- Keeps the rollers of a scissor lift from leaving their tracks when a load stands at the very end of the deck, beyond the arms' fixed pivots.
- Datums: the track's seat, and a wall plane upright to it beside the track.
- A roller's 40 mm pin runs parallel to both, 75.4 mm from the seat. Its end stops 14.2 mm short of the wall plane; the roller's fork begins at 27.3 mm.
- The pin travels 321 mm, and welded parts stray by 1 mm.
- Support: in one place a rail 66.7 mm high, on the pin's side of the wall plane; in two places the seat itself and a 50.8 mm high rib, on the far side.
- Load: 0.8 kN away from the seat, rarely.
- 120 needed yearly.

The pin's end already runs past the fork, so a lip over it is enough and no extra roller is needed. The piece is an angle, laser-cut from 4.76 mm S235 and bent once with a 5 mm inside radius.

- The lip's inner face is 97.4 mm from the seat, 2 mm beyond the pin. That is twice what the weldment strays.
- The lip reaches 23.2 mm from the wall plane: 9 mm over the pin's end, and 4 mm short of the fork.
- At 396 mm it covers the pin's 321 mm of travel and its diameter, with 35 mm to spare in all.

0.8 kN in the middle of the overlap, spread over about 37 mm of the bend, gives roughly 106 MPa. The wall is welded to rail or rib.

CAD program (build123d, mm):

```python
"""Hold-down."""

from build123d import *

WALL_T = 4.76
BASE_T = 9.53
TRACK = (50.8, 25.4)
TOP_Z = 330
WALL_R = 5
BASE_Z = TOP_Z + BASE_T
HOLD_Y, HOLD_LENGTH, HOLD_FLANGE, SWITCH_HOLD_LENGTH = 712, 396, 28, 470
ROLLER_D = 100
PIVOT_H = ROLLER_D / 2 + TRACK[1]
END_PIN = 40
GUIDE_PLAY = 2
HOLD_H = PIVOT_H + END_PIN / 2 + GUIDE_PLAY + WALL_T
BRACKET_Z = 421
ON_FLOOR = (Align.CENTER, Align.CENTER, Align.MIN)
CUT = Mode.SUBTRACT


def peg(at, way, d, length, mode=Mode.ADD):
    with Locations(Plane(at, z_dir=way)):
        Cylinder(d / 2, length, align=ON_FLOOR, mode=mode)


def bent_strip(path, thickness, radius):
    """The section of bent sheet: path is one face, and the metal lies to the left of it."""
    ways = [(Vector(b) - Vector(a)).normalized() for a, b in zip(path, path[1:])]
    lefts = [Vector(-way.Y, way.X) for way in ways]
    back = [Vector(p) + (a + b) * (thickness / (1 + a.dot(b))) for p, a, b in zip(path, lefts[:1] + lefts, lefts + lefts[-1:])]
    with BuildSketch() as section:
        with BuildLine():
            Polyline(*map(Vector, path), *back[::-1], close=True)
        make_face()
        for k, (a, b) in enumerate(zip(ways, ways[1:]), 1):
            inner, outer = (back[k], path[k]) if a.cross(b).Z > 0 else (path[k], back[k])
            fillet(section.vertices().sort_by_distance(outer)[0], radius + thickness)
            fillet(section.vertices().sort_by_distance(inner)[0], radius)
    return section.sketch


HOLD_PATH = [(HOLD_FLANGE - WALL_T, HOLD_H), (-WALL_T, HOLD_H), (-WALL_T, 0)]
SWITCH_HOLD_Y = HOLD_Y + (HOLD_LENGTH - SWITCH_HOLD_LENGTH) / 2
length = HOLD_LENGTH
screw_ys = ()

with BuildPart() as angle:
    extrude(Plane.YZ * bent_strip(HOLD_PATH, WALL_T, WALL_R), length / 2, both=True)
    for y in screw_ys:
        peg((SWITCH_HOLD_Y - y, 0, BRACKET_Z - BASE_Z), (0, -1, 0), 6, WALL_T, CUT)

result = angle.part
```
